- Sits between each end of a taped, wound ring and the end wall of a plastic case, so that the ring can neither rattle nor shift along its axis.
- Ring: 0.24 kg; its end is flat from 51 to 61.5 mm diameter and uneven by a few tenths of a millimetre, as wound.
- Case: a circular rib, 55.5 mm mean diameter and 1.1 mm wide, stops about 3.5 mm short of the ring.
- A tunnel, 46.3 mm across its ribs, passes through the middle; the case walls are 66.7 mm apart.
- 100,000 a year, fitted before the case is closed.

The gap varies with the winding, so the filler has to give. Foam 5 mm thick is squeezed by about 1.5 mm, or 30 %, which takes up a few tenths either way and still presses.

It is a plain ring, 47 mm inside and 64 mm outside. That clears the tunnel and the walls and puts the case rib in the middle of an 8.5 mm wide band, so a pad stuck on slightly off centre still lies under the rib. The band also covers the whole flat end of the ring.

Self-adhesive sheet, cut with a steel-rule die, needs no mould. The adhesive holds the pad on the ring while this is slid into the case.

The part in FreeCAD (millimetres):

```python
"""Pad."""

import FreeCAD as App
import Part
from FreeCAD import Vector

PAD_ID = 47
PAD_OD = 64
PAD_T = 5
bore = PAD_ID
outside = PAD_OD
width = PAD_T

base = Vector(0, 0, -width / 2)
pad = Part.makeCylinder(outside / 2, width, base)
hole = Part.makeCylinder(bore / 2, width + 2, base - Vector(0, 0, 1))

result = pad.cut(hole)
Part.show(result)
```
